Seal wanted for a small pneumatic piston that makes 6 mm strokes at up to about 1.6 m/s. The pressure comes from one side only, 3 to 10 bar, and the other side is vented.

The cylinder bore is 25 mm. The piston has a groove with a 19 mm floor, 4 mm wide, between two shoulders of 24.7 mm. The seal has to go on over one of these by hand, and the piston can stand up to 0.15 mm off centre. Friction counts: at 3 bar there isn't much force to spare, and with the air off a spring has to push the piston back.

It runs greased, at -10 to +70 °C. We need 20,000 a year.

One-sided pressure and low friction call for a U-cup: its lips press lightly by themselves and harder as the air spreads them. Nitrile suits grease and this temperature range, and it stretches the 34 % needed to pass the shoulder (24.7 over 18.4 mm).

Both lips stand 0.3 mm proud all round when free, so the seal is 25.6 mm outside and 18.4 mm inside. That covers a piston 0.15 mm off centre. The heel is 0.2 mm clear of bore and groove floor at its back face. Its sides lean out from there and just touch both about 1.2 mm up, so nearly all the rubbing is left to the lips. They are about 1 mm thick above a 1.5 mm heel.

The height is 3.6 mm in the 4 mm groove, which leaves air a way in to the lips.

It is compression-moulded. The lips press 0.5 mm behind their ends and then bevel back, so the mould can part at the flat end face and the flash stays off both sealing edges.

The model, in CadQuery:

```python
"""Lip seal. U-cup in its free shape: the heel is z = 0, and both lips press just behind their bevelled ends."""

import cadquery as cq

CYLINDER_D = 25
CUP_SEAT_D = 19
CUP_H, HEEL_H, LIP_T, LIP_SQUEEZE, LIP_BEVEL, HEEL_PLAY = 3.6, 1.5, 0.9, 0.3, 0.5, 0.2

inner, outer = CUP_SEAT_D / 2, CYLINDER_D / 2
middle = (inner + outer) / 2
seal = (
    cq.Workplane("XZ")
    .polyline([
        (inner + HEEL_PLAY, 0),
        (outer - HEEL_PLAY, 0),
        (outer + LIP_SQUEEZE, CUP_H - LIP_BEVEL),
        (outer, CUP_H),
        (outer + LIP_SQUEEZE - LIP_T, CUP_H),
        (middle + LIP_T / 2, HEEL_H),
        (middle - LIP_T / 2, HEEL_H),
        (inner - LIP_SQUEEZE + LIP_T, CUP_H),
        (inner, CUP_H),
        (inner - LIP_SQUEEZE, CUP_H - LIP_BEVEL),
    ])
    .close()
    .revolve(360, (0, 0, 0), (0, 1, 0))
)

result = seal
```
